This is the outer skin of an incubator's front door. The cabinet is 648 mm wide and the door covers its full width.

Datum: the centre of the door's front face; x to the right, z up, depth backwards.

- Hinge: upright axis at x 310, depth 39. Snap-in bushes, 16 mm in diameter with 2 mm flanges, sit in the top and bottom edges. The cabinet's hinge faces are 769 mm apart.
- Behind the skin go 21 mm of heater and insulation, then a lining with a recess 32 mm deep that ends level with the skin's rear edge.
- Welded inside as separate pieces: a 5 mm steel block, 56 x 26 mm, behind each hinge bush, which snaps in through skin and block; twelve brackets for the lining's screws; and an M4 earth stud on the front sheet at x 18, z 345, because the heater runs on 230 V.
- Display: four 2.9 mm screws from inside at x ±100, z 145 and 255; a plug passes at x 0, z 225.
- A 12 mm door sensor looks down at x -309, depth 13.
- The door weighs up to 20 kg complete, and is pulled open by its edge with 50 N.
- Wiped with ethanol; 800 a year.

The stack inside sets the depth: recess 32, heater and insulation 21, skin 1.2 and a little air make 55 mm. The height follows from the hinge: 769 less two 2 mm flanges leaves 765, so 764 mm gives 1 mm of play.

I fold it as one tray from DC01, 648 x 764 mm, with walls on all four sides and welded corners. Sheet of 1.2 mm is enough with such deep edges and the 5 mm blocks at the hinge, and brings the pan to about 6 kg; 1.5 mm would add 1.5 kg to the hinge's load.

Laser cutting places the display's four 3.4 mm holes, its 30 mm plug hole and the sensor's 12.5 mm hole. The bush holes are finished by drilling, because they must line up top and bottom. A second pair, 16.2 mm, lies at the left and is closed with plugs. Powder coat stands the wiping; the bush holes and the earth stud with its flange are masked.

The rear rim, where fingers pull the door open, is rounded to 0.5 mm on both sides, all the way round, because a square-cut edge of 1.2 mm sheet can cut them. This leaves 0.2 mm flat between the two radii. The rim is deburred and rounded before coating.

The model, in build123d:

```python
"""Door pan. Its front face lies at y = -65, so y is the brief's depth less 65; x and z are the brief's."""

from itertools import pairwise
from build123d import *

WIDTH = 648
THIN = 1.2
SEAM = 0.3
DOOR_H = 764
DOOR_FACE = -65
DOOR_BACK = -10
HINGE_X = 310
HINGE_Y = -26
BUSH_D = 16
DOOR_SENSOR = (-309, -52)
BEZEL_Z = 200
SOCKET_Z = 25
BEZEL_BOSSES = [(x, y) for x in (-100, 100) for y in (-55, 55)]
Y = Vector(0, 1, 0)
Z = Vector(0, 0, 1)
CUT = Mode.SUBTRACT
FRONT = Plane.XZ


def on(origin, normal=Z, up=None):
    """The place whose z is normal and whose y is up."""
    return Location(Plane(origin, (up or (Z if abs(normal.Z) < 1 else Y)).cross(normal), normal))


def block(xs, ys, zs, mode=Mode.ADD):
    with Locations(tuple(sum(span) / 2 for span in (xs, ys, zs))):
        Box(*(abs(b - a) for a, b in (xs, ys, zs)), mode=mode)


def rod(d, z0, z1, spots=((0, 0),), plane=Plane.XY, mode=Mode.ADD):
    with Locations(*[plane.offset((z0 + z1) / 2).location * Pos(*spot) for spot in spots]):
        Cylinder(d / 2, abs(z1 - z0), mode=mode)


def holes(d, spots, plane=Plane.XY, depth=6):
    rod(d, -depth, depth, spots, plane, CUT)


def fold(plane, line, t, span, r=None):
    """Sheet bent square along a line, with its thickness to the left, over a span of the plane's normal."""
    r, points = r or t, [Vector(point) for point in line]
    left = [Z.cross(b - a).normalized() for a, b in pairwise(points)]
    other = [point + t * way for point, way in zip(points, [left[0], *(a + b for a, b in pairwise(left)), left[-1]])]
    with BuildSketch(plane.offset(span[0])) as section:
        Polygon(*points, *other[::-1], align=None)
        for (a, b), *corners in zip(pairwise(left), points[1:], other[1:]):
            for corner, radius in zip(corners, (r + t, r) if a.cross(b).Z > 0 else (r, r + t)):
                fillet(section.vertices().sort_by_distance(corner)[0], radius)
    extrude(section.sketch, span[1] - span[0], dir=plane.z_dir)


def tray(place, size, t, walls, lips=(0, 0, 0, 0), closed=True):
    """A folded tray by its outside sizes. Walls and their lips stand at -x, +x, -y, +y; a negative lip turns outward."""
    def side(x, wall, lip):
        top = wall - t * (lip < 0)
        return [(x, 0), (x, top), (x - lip * x / abs(x), top)][:1 + bool(wall) + bool(lip)]

    a, b = size[0] / 2, size[1] / 2
    inset = [2 * t * bool(wall) for wall in walls]
    tops = [wall - 2 * t * bool(lip) for wall, lip in zip(walls, lips)]
    with BuildPart() as p:
        fold(Plane.XZ, side(-a, walls[0], lips[0])[::-1] + side(a, walls[1], lips[1]), t, (inset[3] - b, b - inset[2]))
        fold(Plane.YZ, side(-b, walls[2], lips[2])[::-1] + side(b, walls[3], lips[3]), t, (inset[0] - a, a - inset[1]))
        for i, j, sx, sy in ((0, 2, -1, -1), (1, 2, 1, -1), (0, 3, -1, 1), (1, 3, 1, 1)):
            if closed and walls[i] and walls[j]:
                block((sx * (a - t), sx * a), (sy * (b - 2 * t), sy * b), (2 * t, tops[i]))
                block((sx * (a - 2 * t), sx * (a - t - SEAM)), (sy * (b - t), sy * b), (2 * t, tops[j]))
    add(p.part.moved(place))


with BuildPart() as p:
    tray(on((0, DOOR_FACE, 0), Y), (WIDTH, DOOR_H), THIN, (DOOR_BACK - DOOR_FACE,) * 4)
    for s in (-1, 1):
        for d, x in ((BUSH_D, HINGE_X), (BUSH_D + 0.2, -HINGE_X)):
            holes(d, [(x, HINGE_Y)], Plane.XY.offset(s * DOOR_H / 2))
    holes(12.5, [DOOR_SENSOR], Plane.XY.offset(-DOOR_H / 2))
    holes(3.4, [(x, BEZEL_Z + z) for x, z in BEZEL_BOSSES], FRONT.offset(-DOOR_FACE))
    holes(30, [(0, BEZEL_Z + SOCKET_Z)], FRONT.offset(-DOOR_FACE))
    fillet(p.edges().group_by(Axis.Y)[-1], 0.5)  # the rear rim, where fingers pull the door open

result = p.part
```
